- The cook opens and shuts a kitchen water tap with it, half a turn, often with wet or greasy fingers.
- Effort: up to 2 N·m.
- Datum: face of the control panel, along the tap's axis.
- Tap spindle: standard 8 mm spline with 20 teeth, from 22.5 to 35 mm, with an M5 thread 9 mm deep in its end.
- A fixed shroud, 26 mm in diameter, ends at 22 mm.
- Room: 60 mm out from the panel and 60 mm round the axis.
- Hot steam, detergent; it is in full view.
- Yearly need: 600.

Greasy fingers slip on a round knob, so this has four arms to push against. They reach 33 mm from the axis. At 2 N·m, two fingers 30 mm out need 33 N each. That loads a 7.5 mm arm with about 33 x 21.5 / 41 = 17 MPa at the hub. Each arm ends in an 11 mm bead, so fingers do not slide off.

The arms' undersides are almost 39 mm from the panel, which leaves room behind them for fingers.

Hub, arms and beads come as one investment casting in brass, without joints to dress, then chrome plated. The hub is 17 mm wide and 26 mm high. It is drilled, and an 8 mm spline is broached 11.5 mm deep; the drilled bore goes 3 mm deeper, as room for the chips. An M5 screw through the top holds the handle on the spindle. The hub's underside clears the shroud by 1.5 mm.

The part in CadQuery (millimetres):

```python
"""Cross handle; z = 0 is the hub's underside, 23.5 mm out from the control panel's face."""

import math

import cadquery as cq

M5_CLEAR = 5.5
SPLINE_D = 8
SPLINE_L = 11.5
SPLINE_TEETH = 20
CROSS_HUB = 17
CROSS_H = 26
ARM_Z = 19
ARM_L = 33
ARM_D = 7.5


def turned(outline):
    """A round piece from its (radius, z) outline."""
    return cq.Workplane("XZ").polyline(outline).close().revolve(360, (0, 0, 0), (0, 1, 0))


def spline(play=0):
    """Outline of the standard tap spline, 8 mm with 20 teeth."""
    points = []
    for i in range(2 * SPLINE_TEETH):
        radius = SPLINE_D / 2 + play - 0.5 * (i % 2)
        angle = math.pi * i / SPLINE_TEETH
        points.append((radius * math.cos(angle), radius * math.sin(angle)))
    return points


def cross_casting():
    cross = cq.Workplane("XY").circle(CROSS_HUB / 2).extrude(CROSS_H).faces(">Z").edges().fillet(1.5)
    arm = (
        turned([(0, 5), (ARM_D / 2, 5), (ARM_D / 2, ARM_L - 5), (5.5, ARM_L - 3), (5.5, ARM_L - 1), (4, ARM_L), (0, ARM_L)])
        .rotate((0, 0, 0), (0, 1, 0), 90)
        .translate((0, 0, ARM_Z))
    )
    for i in range(4):
        cross = cross.union(arm.rotate((0, 0, 0), (0, 0, 1), 90 * i))
    # the curves where the arms meet the hub
    return cross.edges("not (%LINE or %CIRCLE)").fillet(1)


r = SPLINE_D / 2 - 0.5
cross = (
    cross_casting()
    .cut(turned([(0, 0), (r, 0), (r, SPLINE_L + 3), (0, SPLINE_L + 3 + 0.6 * r)]))
    .faces(">Z")
    .workplane(origin=(0, 0, 0))
    .hole(M5_CLEAR)
    .cut(cq.Workplane("XY").polyline(spline(0.04)).close().extrude(SPLINE_L))
)

result = cross
```
